The last gear stage of a small track drive needs its planet gears: three in each of two gearboxes per robot, so 300,000 a year.

They run between an acetal sun of 14 teeth and a fixed ring of 46 teeth in glass-filled nylon, both of module 0.5 with a 20 degree pressure angle. Each planet turns on a plain 4 mm acetal pin, 7.5 mm from the sun's axis. From the face of the carrier that holds the pins, there are 7.25 mm to the next wheel.

The carrier gives up to 1.0 N m at 44 rpm. The case is greased once, for life. Noise matters less than teeth that last.

Sun and ring settle the teeth: (46 - 14) / 2 = 16, with a pitch diameter of 8 mm that fits the 7.5 mm orbit.

At 1.0 N m each pin carries 1.0 / (3 x 0.0075) = 44 N, so each mesh sees 22 N. I make the gear 6.8 mm wide, which leaves 0.45 mm of end play in all. One tooth alone then bends with about 22 / (6.8 x 0.5 x 0.3) = 22 MPa.

Unfilled PA6 bears that. It also differs from the acetal of sun and pin, and like plastics wear badly on each other. The ring is a nylon too, and its glass fibres scour softer teeth, so there I rely on the grease alone. Whether the planets' teeth last on it is still to be shown by a life test of the greased gearbox. Injection moulding gives straight teeth in one shot. I take 0.06 mm off their thickness for play.

The bore is 4.2 mm, to run freely on the pin. Both faces may rub on their neighbours, so the gate sits in a recess 6 mm across and 0.5 mm deep, where its stub touches nothing.

The part in build123d (millimetres):

```python
"""Planet. Its recessed face, at z = 0, looks to the next wheel; the face at z = 6.8, with the bore's lead-in, to the carrier."""

import math
from build123d import *

ADD = Mode.ADD
CUT = Mode.SUBTRACT
DRAFT = 1
GATE_SINK = 0.5
PLANET = 16
GEAR_MODULE = 0.5
PLANET_W = 6.8
PLANET_PIN = 4
PLANET_RECESS = 6


def polar(r, angle):
    return r * math.cos(math.radians(angle)), r * math.sin(math.radians(angle))


def disc(d, *at):
    with BuildSketch() as s, Locations(*(at or [(0, 0)])):
        Circle(d / 2)
    return s.sketch


def poly(*points):
    turn = sum(a[0] * b[1] - a[1] * b[0] for a, b in zip(points, points[1:] + points[:1]))
    with BuildSketch() as s:
        Polygon(*(points if turn > 0 else points[::-1]), align=None)
    return s.sketch


def prism(outline, z0, z1, lean=DRAFT, mode=ADD, on=Plane.XY):
    """Extrudes the outline from z0 to z1; it narrows on the way by the draft angle."""
    root, solids = on.offset(z0), []
    for face in (root * outline).faces():
        solid = Solid.extrude(face, on.z_dir * (z1 - z0))
        sides = [f for f in solid.faces() if abs(f.normal_at().dot(on.z_dir)) < 0.5]
        solids.append(solid.draft(sides, root, lean if z1 > z0 else -lean) if lean else solid)
    add(solids, mode=mode)


def spun(profile, *at, mode=ADD, on=Plane.XY):
    """Revolves a profile of (r, z) points about Z, at each place."""
    solid = Solid.revolve(Plane.XZ * poly(*profile).face(), 360, Axis.Z)
    add([on * Pos(*p) * solid for p in at or [(0, 0)]], mode=mode)


def bore(d, z0, z1, *at, lead=0.3, lean=0, on=Plane.XY):
    """Holes from the mouth z0 to z1, with a lead-in; they narrow on the way by the draft angle."""
    step, taper = math.copysign(lead, z1 - z0), abs(z1 - z0) * math.tan(math.radians(lean))
    spun([(0, z0), (d / 2 + lead, z0), (d / 2, z0 + step), (d / 2 - taper, z1), (0, z1)], *at, mode=CUT, on=on)


def gear(teeth, module, play=0.06, tip=1, root=1.25):
    """An involute outline, 20 degrees, with a tooth on +X; play comes off the tooth's thickness."""
    r, pressure = teeth * module / 2, math.radians(20)
    base, top, low = r * math.cos(pressure), r + tip * module, r - root * module
    inv = lambda a: math.tan(a) - a
    half = lambda q: math.degrees((math.pi * module / 2 - play) / (2 * r) + inv(pressure) - inv(math.acos(base / max(q, base))))
    flank, step = [max(base, low), r, top], 360 / teeth
    with BuildSketch() as s:
        with BuildLine():
            for a in (k * step for k in range(teeth)):
                for side in (-1, 1):
                    ThreePointArc(*[polar(q, a + side * half(q)) for q in flank])
                    if low < base:
                        Line(polar(low, a + side * half(low)), polar(base, a + side * half(base)))
                ThreePointArc(polar(top, a - half(top)), polar(top, a), polar(top, a + half(top)))
                ThreePointArc(polar(low, a + half(low)), polar(low, a + step / 2), polar(low, a + step - half(low)))
        make_face()
    return s.sketch


with BuildPart() as p:
    prism(gear(PLANET, GEAR_MODULE), 0, PLANET_W, 0)
    bore(PLANET_PIN + 0.2, PLANET_W, 0)
    prism(disc(PLANET_RECESS), 0, GATE_SINK, 0, CUT)  # the gate lies in it

result = p.part
```
